- Carries a 1.5 kg camera gimbal under a quadcopter, on rubber mounts.
- Datum: the centre of the deck, a 1.2 mm plate. Its opening is 112 mm across the diagonals, 134 mm long and 116 mm wide.
- Four rubber mounts, 15 mm in diameter and 30 mm high, stand on the deck at (±47, ±47) mm, with M4 threads in their tops. About 12 mm is free above them.
- The gimbal is 160 mm across, so it can't pass the opening. Its mounting face goes 4 mm below the deck's underside, with four M3 screws on a 30 mm square, driven from above.
- Load: 36 N at full thrust; a 1 m/s landing adds a jolt through the rubber.
- Outdoor use, 50 a year.

The mounts end 30 mm above the deck and the gimbal starts 4 mm below it, so the plate must step down 35.2 mm through the opening. One sheet does this: 2 mm 5052-H32, cut flat by laser and then bent. That alloy takes the 2 mm inside radius.

A 44 mm square hub carries the gimbal holes and a 24 mm central hole. Four arms, 18 mm wide, run out on the diagonals, turn up 49 mm from the centre and turn out again to the mounts at 66.5 mm. The upright parts clear the opening's edge by 6 mm.

The payload's weight presses the rubber instead of pulling it. If a mount tears, the arm's end catches on the deck.

At 36 N each arm carries 9 N. At the gimbal's screw holes, 9 × 45 mm over 11 mm³ is 37 MPa. The landing jolt is to be tested.

The model, in FreeCAD:

```python
"""Payload plate. z = 0 is the gimbal's mounting face, 4 mm below the deck's underside; Z points up."""

import math
import FreeCAD as App
import Part
from FreeCAD import Vector

ARM_Z = 276
SHEET = 1.2
TRAY_T = 1.5
THICK = 2
M3_CLEAR = 3.2
M4_CLEAR = 4.3
WINDOW_R = 5
CENTRE_GAP = 30
LOWER_TOP = ARM_Z - CENTRE_GAP / 2
LOWER_Z = LOWER_TOP - SHEET
TRAY_POST = 60
DECK_POST = 45
TRAY_TOP = LOWER_Z - TRAY_POST
TRAY_Z = TRAY_TOP - TRAY_T
DECK_TOP = TRAY_Z - DECK_POST
DECK_Z = DECK_TOP - SHEET
DAMPER_AT = (47, 47)
DAMPER_H = 30
GIMBAL_AT, PAYLOAD_HUB = (15, 15), 44  # a gimbal's four M3 on a 30 mm square, driven from above
CRANK_AT, CRANK_W, BEND_R = 49, 18, 2
PAYLOAD_Z, DAMPER_TOP = DECK_Z - 4, DECK_TOP + DAMPER_H
PAYLOAD_DROP, PAYLOAD_REACH = DAMPER_TOP - PAYLOAD_Z, math.hypot(*DAMPER_AT)


def corners(x, y):
    return [(x, y), (-x, y), (-x, -y), (x, -y)]


def turned(point, angle):
    c, s = math.cos(math.radians(angle)), math.sin(math.radians(angle))
    return point[0] * c - point[1] * s, point[0] * s + point[1] * c


def on_arms(*points):
    return [turned(p, 45 + 90 * k) for k in range(4) for p in points]


def payload_outline(reach, height):
    """Hub and four arms, with the dampers' holes so far from the centre."""
    r = CRANK_W / 2
    root = PAYLOAD_HUB / math.sqrt(2) - r  # where an arm's side leaves the hub
    points = [Vector(x, y, 0) for x, y in
              on_arms((root, -r), (reach, -r), (reach + r, 0), (reach, r), (root, r))]
    edges = []
    for i in range(0, len(points), 5):
        a, b, tip, c, d = points[i:i + 5]
        edges += [Part.makeLine(a, b), Part.Arc(b, tip, c).toShape(), Part.makeLine(c, d),
                  Part.makeLine(d, points[(i + 5) % len(points)])]
    outline = Part.Face(Part.Wire(edges)).extrude(Vector(0, 0, height))
    roots = [e for e in outline.Edges
             if e.BoundBox.ZLength > height / 2
             and max(abs(e.CenterOfMass.x), abs(e.CenterOfMass.y)) < PAYLOAD_HUB / 2 + 0.01]
    outline = outline.makeFillet(2 * WINDOW_R, roots)
    holes = [Part.makeCylinder(M4_CLEAR / 2, height, Vector(x, y, 0)) for x, y in on_arms((reach, 0))]
    holes += [Part.makeCylinder(M3_CLEAR / 2, height, Vector(x, y, 0)) for x, y in corners(*GIMBAL_AT)]
    holes.append(Part.makeCylinder(12, height))
    return outline.cut(holes)


def bent_line(points, radii):
    """Edges of a polyline in XZ with its square corners rounded."""
    points = [Vector(x, -PAYLOAD_HUB / 2, z) for x, z in points]
    edges, start = [], points[0]
    for corner, following, radius in zip(points[1:], points[2:], radii):
        back = (start - corner).normalize() * radius
        ahead = (following - corner).normalize() * radius
        middle = corner + (back + ahead) * (1 - math.sqrt(0.5))
        edges.append(Part.makeLine(start, corner + back))
        edges.append(Part.Arc(corner + back, middle, corner + ahead).toShape())
        start = corner + ahead
    edges.append(Part.makeLine(start, points[-1]))
    return edges


end = PAYLOAD_REACH + CRANK_W
inside, outside, top = CRANK_AT - THICK / 2, CRANK_AT + THICK / 2, PAYLOAD_DROP + THICK
plan = payload_outline(PAYLOAD_REACH, top)

profile = bent_line([(0, 0), (outside, 0), (outside, PAYLOAD_DROP), (end, PAYLOAD_DROP)], (BEND_R + THICK, BEND_R))
profile += bent_line([(end, PAYLOAD_DROP), (end, top)], ())
profile += bent_line([(end, top), (inside, top), (inside, THICK), (0, THICK)], (BEND_R + THICK, BEND_R))
profile += bent_line([(0, THICK), (0, 0)], ())
crank = Part.Face(Part.Wire(profile)).extrude(Vector(0, PAYLOAD_HUB, 0))

cranks = [crank.rotated(Vector(0, 0, 0), Vector(0, 0, 1), 45 + 90 * k) for k in range(4)]
plate = cranks[0].multiFuse(cranks[1:]).removeSplitter()
plate = plate.common(plan).removeSplitter()

result = plate
Part.show(result)
```
